This piece grips the end of a toothed belt against the flat underside of a block, 21 mm long. Zero is the flat, at the block's end nearest the carriage.

The belt comes in from the far end and stops at 7 mm. It is 12 mm wide and 0.63 mm thick without its teeth, which are round, 0.71 mm deep, at 2 mm pitch, and point away from the flat. It pulls with up to 123 N and must not creep. The block has two M2 threads at ±3.5 mm across, 3.5 mm from zero, for countersunk screws 8 mm long, of which 5 mm should enter it. Everything travels inside an 18 mm bore whose axis lies 2.85 mm above the flat, so room below is short. Make 2,000 a year.

The teeth should hold the belt, not friction alone. Between 7 and 21 mm there is room for seven grooves at 2 mm pitch, so each tooth takes 123 / 7 = 18 N.

The first 6.5 mm are a land that the screws pull tight onto the block. Beyond it the face is set back 0.55 mm, 0.08 mm less than the belt's thickness, so the belt is always pinched by the same amount however hard the screws are turned. The grooves are 1.5 mm wide with round bottoms, 0.8 mm deep.

The jaw is 3 mm thick and 12.5 mm wide. Its lower corners then lie 8.6 mm from the bore's axis, inside the 9 mm radius, and the countersunk heads stay flush. It is sawn from 6061-T6 flat bar, and a ball mill cuts the grooves.

CAD program (FreeCAD, mm):

```python
"""Clamp jaw. The land at z = 0 is screwed to the belt clamp; the grooves take seven teeth of the belt."""

import FreeCAD as App
import Part
from FreeCAD import Vector

CLEAR = {2: 2.4, 3: 3.4, 4: 4.5, 5: 5.5}
BELT_PITCH = 2
CLAMP_L = 21
JAW_W, JAW_T, JAW_LAND, JAW_GAP = 12.5, 3, 6.5, 0.55
JAW_TEETH, JAW_GROOVE_D, JAW_GROOVE_DEPTH = 7, 1.5, 0.8
JAW_SCREW_X = 3.5
JAW_SCREW_Y = 3.5
SIDES = (1, -1)


def countersunk(d, depth):
    """Clearance hole and countersink for an ISO 10642 screw whose top is at z = 0."""
    head = 1.12 * d
    r = CLEAR[d] / 2
    hole = Part.makeCylinder(r, depth + r - head, Vector(0, 0, -depth))
    sink = Part.makeCone(r, head + 1, head + 1 - r, Vector(0, 0, r - head))
    return hole.fuse(sink)


def jaw_grooves():
    return [CLAMP_L - (k + 0.5) * BELT_PITCH for k in range(JAW_TEETH)]


def groove(y):
    """A round-bottomed groove along x, open at the top."""
    r = JAW_GROOVE_D / 2
    a = Vector(-JAW_W, y - r, centre)
    b = Vector(-JAW_W, y + r, centre)
    bottom = Part.Arc(a, Vector(-JAW_W, y, centre - r), b).toShape()
    sides = Part.makePolygon([b, Vector(-JAW_W, y + r, JAW_GAP), Vector(-JAW_W, y - r, JAW_GAP), a])
    return Part.Face(Part.Wire([bottom] + sides.Edges)).extrude(Vector(2 * JAW_W, 0, 0))


centre = -JAW_GAP - JAW_GROOVE_DEPTH + JAW_GROOVE_D / 2
jaw = Part.makeBox(JAW_W, CLAMP_L, JAW_T, Vector(-JAW_W / 2, 0, -JAW_T))
jaw = jaw.cut(Part.makeBox(2 * JAW_W, CLAMP_L, JAW_T, Vector(-JAW_W, JAW_LAND, -JAW_GAP)))
for y in jaw_grooves():
    jaw = jaw.cut(groove(y))
for s in SIDES:
    screw = countersunk(2, JAW_T)
    screw.Placement = App.Placement(
        Vector(s * JAW_SCREW_X, JAW_SCREW_Y, -JAW_T), App.Rotation(Vector(1, 0, 0), 180)
    )
    jaw = jaw.cut(screw)

result = jaw.removeSplitter()
Part.show(result)
```
